- This is the outer skin of a controller's sloping panel. It hides the joint round the display pane and keeps the pane from falling out; a bracket behind stops it going in.
- Panel: painted steel, 207 wide and 59 up the slope, with bends along its lower and upper edges that each take up to 1.5 mm of that height. Measure from its lower left corner.
- Display: must stay visible over x 40 to 99, y 24 to 42.5; right of x 79 only from y 26.5. The pane is flush with the panel and reaches 1 mm past this area all round. The panel's opening is 0.2 mm larger again.
- Keys: three caps, 8 mm across, at x 41, 62 and 83, y 15.5. They stand 1.2 mm above the panel and travel 0.25 mm.
- Used by hand in a laboratory at 12 to 40 °C.
- 1,500 a year.

A thin sheet stuck to the panel can do both jobs, covering the joint and holding the pane. I cut it from 0.5 mm PET with a rule die: the shape is flat, and the film is tough enough for daily fingers.

The display opening follows the visible area exactly. The sheet therefore overlaps the pane by 1 mm all round, bridges the 0.2 mm joint and sticks to the steel beyond it.

Key holes of 9 mm leave 0.5 mm round each cap. With 0.5 mm of sheet the caps stand 0.7 mm proud, and still 0.45 mm when pressed, so a finger bottoms the key before it meets the sheet. A web of 4 mm remains between the key holes and the display opening.

The outline is 201 x 53 mm with 3 mm corners. It starts 3 mm from the panel's lower edge and ends 3 mm short of the upper one, so it lies wholly on the flat and no edge has to follow a bend.

The model, in CadQuery:

```python
"""Overlay. The panel's lower left corner is at x = 3, y = 0, and its face at z = 0."""

import cadquery as cq

CASE_X0 = 3
CASE_X1 = 210
WINDOW = [(43, 24), (82, 24), (82, 26.5), (102, 26.5), (102, 42.5), (43, 42.5)]
KEYS, KEY_D, OVERLAY_T = [(44 + 21 * k, 15.5) for k in range(3)], 8, 0.5


panel_cutouts = (
    cq.Workplane("XY")
    .polyline(WINDOW)
    .close()
    .pushPoints(KEYS)
    .circle(KEY_D / 2 + 0.5)
    .extrude(OVERLAY_T)
)

overlay = (
    cq.Workplane("XY")
    .box(CASE_X1 - CASE_X0 - 6, 53, OVERLAY_T, centered=(True, True, False))
    .edges("|Z")
    .fillet(3)
    .translate(((CASE_X0 + CASE_X1) / 2, 29.5, 0))
    .cut(panel_cutouts)
)

result = overlay
```
